Customers strap their own battery to a small quadcopter before each flight and take it off afterwards. Two equal straps do the holding, so 40,000 a year are needed.

- Each strap stays on the craft, looped round a plate with a pad on it: 3.1 mm thick together and 15.6 to 17.2 mm wide.
- Under the plate there are only 2.2 mm to a metal cover, and 1.5 mm to a plug.
- The battery lies on the pad. The largest is 30 mm wide, 18 mm high and 45 g.
- In a 10 g manoeuvre, upside down too, the pair must hold 4.5 N.
- No tools; one hand holds the battery while the other pulls the strap over.
- Dry outdoor use, and very cheap.

A closed rubber loop has no buckle to fail and needs no tool. Natural rubber suits it, because it takes a large stretch again and again without tearing.

The loop is 5 mm wide and 0.8 mm thick, so it passes through the 1.5 mm gap under the plate. Slack, it measures about 42 mm round its inside. Round plate and largest battery it must reach about 97 mm, or 2.3 times its length. Soft rubber then pulls with roughly 0.9 MPa, which on two legs of 4 mm² gives 7 N a strap. Below the battery the legs slope in to the narrower plate, so only about 3 N of that holds it down. Each strap needs 2.25 N. The margin is thin and the figure an estimate, to be tested.

It is compression moulded in the shape in which it lies on the craft: flat below, 18.6 mm wide inside and slightly domed to 4.2 mm high. The mould parts at one rim, and the strap peels off its core.

The part in FreeCAD (millimetres):

```python
"""Battery band. Drawn slack, as it lies round the top plate; it stretches over the pack."""

import math

import FreeCAD as App
import Part
from FreeCAD import Vector

BAND_W = 5
BAND_T = 0.8
BAND_LOOP = [(0, 0, 0), (0, 9.3, 0.9), (2.7, 9.3, 1.3), (5, 0, 25)]  # its inside: height over the top plate's underside, y, radius


def rounded(corners):
    """A closed outline with its own radius at each corner."""
    points = [Vector(x, y, 0) for x, y, radius in corners]
    arcs = []
    for i, (x, y, radius) in enumerate(corners):
        corner = points[i]
        back = (points[i - 1] - corner).normalize()
        ahead = (points[(i + 1) % len(points)] - corner).normalize()
        inward = (back + ahead).normalize()
        half_angle = back.getAngle(ahead) / 2
        length = radius / math.tan(half_angle)
        start = corner + back * length
        middle = corner + inward * (radius / math.sin(half_angle) - radius)
        end = corner + ahead * length
        arcs.append((start, middle, end))
    edges = []
    for i, (start, middle, end) in enumerate(arcs):
        edges.append(Part.LineSegment(arcs[i - 1][2], start).toShape())
        edges.append(Part.Arc(start, middle, end).toShape())
    return Part.Face(Part.Wire(edges))


def symmetric(half):
    """The outline that a half at +y and its mirror image make."""
    return rounded([c for c in half if c[1] or c[2]] + [(x, -y, r) for x, y, r in reversed(half) if y])


loop = symmetric(BAND_LOOP)
outside = loop.makeOffset2D(BAND_T)
band = outside.extrude(Vector(0, 0, BAND_W)).cut(loop.extrude(Vector(0, 0, BAND_W)))

result = band
Part.show(result)
```
